An electrical cabinet's door is stopped at 90° by a flat stay. The lug holds the stay's pivot on the inside of the door.

- Door: 1.5 mm stainless 304 sheet. Nothing may show or pass through to the outside.
- Pivot: a weld-on M6 stud with a flange 16 mm across and 2 mm thick, standing upright, 26.5 mm in from the door's inner face. The stay lies just above the flange.
- With the door shut, the lug reaches over the cabinet's floor lip, whose top is 8 mm below the stay's underside. The door's foam seal runs along the door's inner face, with its upper edge 21 mm below the same plane.
- Load: someone pushing the open door with 50 N at its edge pulls the stay with about 157 N, level.
- Make 60 a year.

Because nothing may pass through the door, the lug is welded on, and it is stainless 304 like the door. It is laser-cut and bent once.

The level leg is 38 mm long. The stud's flange ends 3.5 mm before its edge and stays well clear of the bend.

Heights are tight here. Under the stay come the 2 mm flange and 3 mm of lug, which leaves 3 mm above the cabinet's lip. The other leg turns down along the door for 18 mm and stops 1 mm above the seal.

The stay pulls level, so the lug works mostly in its own plane, where its 60 mm width makes it stiff. The pull acts about 5 mm above the sheet's middle: 157 x 5 = 785 N mm on 90 mm³, or 9 MPa. The width also gives a long weld, which spreads the pull over the thin door.

CAD program (CadQuery, mm):

```python
"""Door lug, drawn upside down: x runs inward from the door's inner face, and z runs down from the face that carries the stud."""

import cadquery as cq

STAY_T = 3
DOOR_LUG = (38, 18, 60)


def angle_section(plane, long, high, t):
    """Sheet with one bend of radius t; the outer corner is the origin."""
    return (
        cq.Workplane(plane)
        .moveTo(2 * t, 0)
        .lineTo(long, 0)
        .lineTo(long, t)
        .lineTo(2 * t, t)
        .tangentArcPoint((t, 2 * t), relative=False)
        .lineTo(t, high)
        .lineTo(0, high)
        .lineTo(0, 2 * t)
        .tangentArcPoint((2 * t, 0), relative=False)
        .close()
    )


def bracket(size, t):
    return angle_section("XZ", size[0], size[1], t).extrude(size[2] / 2, both=True)


result = bracket(DOOR_LUG, STAY_T)
```
